A motor stage has nothing to hold its carriage when unpowered, so a removable lock must tie carriage to base while someone carries it, even on end. At mid-travel the end faces of base and carriage are flush, and each has an M4 thread; the two are 12 mm apart sideways and 16 mm in height. The moving mass is 4 kg, and a jolt may double its weight to 80 N, square to those faces. In use the lock must stay with the stage: a ledge on the base offers two more M4 threads 20 mm apart, and moving parts pass 9 mm above that ledge. It should be hard to overlook. One goes with each of 300 stages a year.

Both pairs of threads are √(12² + 16²) = 20 mm apart, so one straight strap with two holes fits the end faces and the stowed place alike.

The load bends it out of its plane. Taking the full 20 mm as lever, 80 N gives 1,600 N mm. At a hole the section is 5.5 mm wide and 4 mm thick, with a modulus of 14.7 mm³, so the stress is 109 MPa. Sheet 5052-H32 yields near 190 MPa.

The strap is 10 mm wide with round ends, 30 mm long, and has 4.5 mm holes. At 4 mm thick, with an M4 cap head of 4 mm on top, it stands 8 mm high when stowed and clears the moving parts by at least 1 mm. It is laser-cut, tumbled to take off the edges, and anodised red so that nobody powers the stage with the lock still on.

CAD program (FreeCAD, mm):

```python
"""Shipping lock. Screwed across the ends of base and carriage at mid-travel for carrying, and stowed on the front ledge in use"""

import FreeCAD as App
import Part
from FreeCAD import Vector
from math import dist

CLEAR = {2: 2.4, 2.5: 2.9, 3: 3.4, 4: 4.5, 6: 6.6}

LOCK_W = 10
LOCK_T = 4
LOCK_LOW = (-56, 25)
LOCK_HIGH = (-44, 41)
LOCK_SPAN = dist(LOCK_LOW, LOCK_HIGH)

x = LOCK_SPAN / 2
r = LOCK_W / 2

outline = Part.Wire([
    Part.LineSegment(Vector(-x, -r, 0), Vector(x, -r, 0)).toShape(),
    Part.Arc(Vector(x, -r, 0), Vector(x + r, 0, 0), Vector(x, r, 0)).toShape(),
    Part.LineSegment(Vector(x, r, 0), Vector(-x, r, 0)).toShape(),
    Part.Arc(Vector(-x, r, 0), Vector(-x - r, 0, 0), Vector(-x, -r, 0)).toShape(),
])
lock = Part.Face(outline).extrude(Vector(0, 0, LOCK_T))

holes = [Part.makeCylinder(CLEAR[4] / 2, LOCK_T, Vector(s * x, 0, 0)) for s in (-1, 1)]
lock = lock.cut(holes)

result = lock
Part.show(result)
```
